Design the sensing element of a vacuum gauge that has no power supply: a tube that curls when it is pumped out.

The datum is the centre of the pocket floor that one end sits on. The pocket opens to the left. It is 16.2 mm front to rear, 4.8 mm high and 4 mm deep, and the joint must be vacuum tight. A cap laps 2.5 mm over the free end, and a bracket on it reaches 5.5 mm beyond the tube to a link pin. That pin stands 35.6 mm right of the datum and 43 mm above it, and must move down by 3.9 to 5.6 mm over the full range; the movement adjusts within that.

Switching magnets load the pin with 0.06 N, which may shift the reading by 3 kPa at most.

The case is 98.4 mm across inside, centred 2.5 mm right of the datum and 38 mm above it. Inside the tube: air or nitrogen, 1 mbar to atmosphere. Outside: atmosphere, -50 to +60 °C. 20,000 a year.

With only 0.1 N/mm² to work with, the tube must be thin, flat and long. Phosphor bronze is springy, can be drawn this thin and takes soft solder.

The section is a flat oval of 16 x 4.6 mm, which fills the pocket but for 0.1 mm of solder all round. Its long side runs front to rear, so vacuum flattens it and the C closes. The wall is 0.15 mm.

It is bent to 38 mm radius through 250°. That is most of a circle, which gives travel, and it still passes the case wall by 3.4 mm. Each end stays straight for 3 mm, so the cap's 2.5 mm lap lies on straight tube. After bending it is stress relieved, as a creeping tube would shift the zero.

I estimate 4.7 mm of travel at about 135 MPa, and 3.2 N at the pin if it is held at full vacuum. That is 0.032 N per kPa, so the magnets cost 0.06 / 0.032 = 2 kPa. These figures are still to be tested.

The model, in CadQuery:

```python
"""Bourdon tube.

The origin is the centre of the bend, x right, y up, z to the front.
The brief's datum, the centre of the pocket floor, is at (3, -38, 0).
"""

import math

import cadquery as cq

TUBE_R, TUBE_ARC, TUBE_W, TUBE_H, TUBE_WALL, TUBE_LEAD = 38, 250, 16, 4.6, 0.15, 3

mid = math.radians(-90 - TUBE_ARC / 2)
end = math.radians(-90 - TUBE_ARC)

path = (
    cq.Workplane("XY")
    .moveTo(TUBE_LEAD, -TUBE_R)
    .lineTo(0, -TUBE_R)
    .threePointArc(
        (TUBE_R * math.cos(mid), TUBE_R * math.sin(mid)),
        (TUBE_R * math.cos(end), TUBE_R * math.sin(end)),
    )
    .line(TUBE_LEAD * math.sin(end), -TUBE_LEAD * math.cos(end))
    .wire()
)

tube = (
    cq.Workplane("YZ", origin=(TUBE_LEAD, -TUBE_R, 0))
    .slot2D(TUBE_W, TUBE_H, 90)
    .slot2D(TUBE_W - 2 * TUBE_WALL, TUBE_H - 2 * TUBE_WALL, 90)
    .sweep(path, transition="transformed")
)

result = tube
```
